- Joins the link of a clamp's toggle to the forked lever on its output shaft.
- Measured from the fork's mid-plane, the cheeks run from 6.15 to 10.4 mm on each side. Both are case hardened to 60 HRC.
- The lower cheek's eye is 15.98 mm, the upper one's 13.98 mm.
- Between them turns a link with a plain bush, 16.04 mm bore and 12 mm long, which wants a hard, smooth partner.
- Worst load is 45.5 kN across the pin, shared by the cheeks. The link rocks on the pin over about 41° each stroke.
- The pin must not creep or fret in the lever. The shaft's thrust washers, 10.5 mm from the mid-plane, overlap its ends.
- It goes in from below, once, with the link in place; 3,000 a year.

The pin must stay fixed in the lever while the link's bush turns on it. It is pressed into both eyes with 0.02 mm of interference, to keep both ends from creeping or fretting.

One diameter throughout would have to be forced through both eyes. Here a 16 mm body serves the lower cheek and the bush, and a 14 mm spigot enters the upper cheek. The step between them lands on that cheek's inner face and sets the depth without a gauge. A 13.6 mm relief, 0.8 mm wide, lets the wheel grind up to the step.

The relief is the weakest section: 22.7 kN / 145 mm² = 156 MPa of shear. The short spigot presses its eye with about 550 MPa (22.7 kN over 14 x 2.95 mm), which only hard steel stands. So the pin is turned from 100Cr6, hardened to 61 HRC and ground. Its ends stop 0.2 mm inside the cheeks.

The part in FreeCAD (millimetres):

```python
"""Crank pin."""

import FreeCAD as App
import Part
from FreeCAD import Vector

EDGE = 0.3
PIN_D = 16
SPIGOT_D = 14
SPIGOT_RELIEF_D = 13.6
SPIGOT_RELIEF_W = 0.8
LINK_T = 12
SIDE_PLAY = 0.15
LEVER_FORK = LINK_T + 2 * SIDE_PLAY
HUB_Z = 10.4
CRANK_PIN_END = HUB_Z - 0.2


def half_section(corners):
    """The (diameter, z) outline of a round piece, ready to revolve about z."""
    points = [Vector(d / 2, 0, z) for d, z in corners]
    return Part.Face(Part.makePolygon(points + points[:1]))


end, shoulder = CRANK_PIN_END, LEVER_FORK / 2
pin = half_section([
    (0, -end), (PIN_D - 2 * EDGE, -end), (PIN_D, EDGE - end), (PIN_D, shoulder - EDGE), (PIN_D - 2 * EDGE, shoulder), (SPIGOT_RELIEF_D, shoulder),
    (SPIGOT_RELIEF_D, shoulder + SPIGOT_RELIEF_W), (SPIGOT_D, shoulder + SPIGOT_RELIEF_W), (SPIGOT_D, end - EDGE), (SPIGOT_D - 2 * EDGE, end), (0, end),
]).revolve(Vector(0, 0, 0), Vector(0, 0, 1), 360)

result = pin
Part.show(result)
```
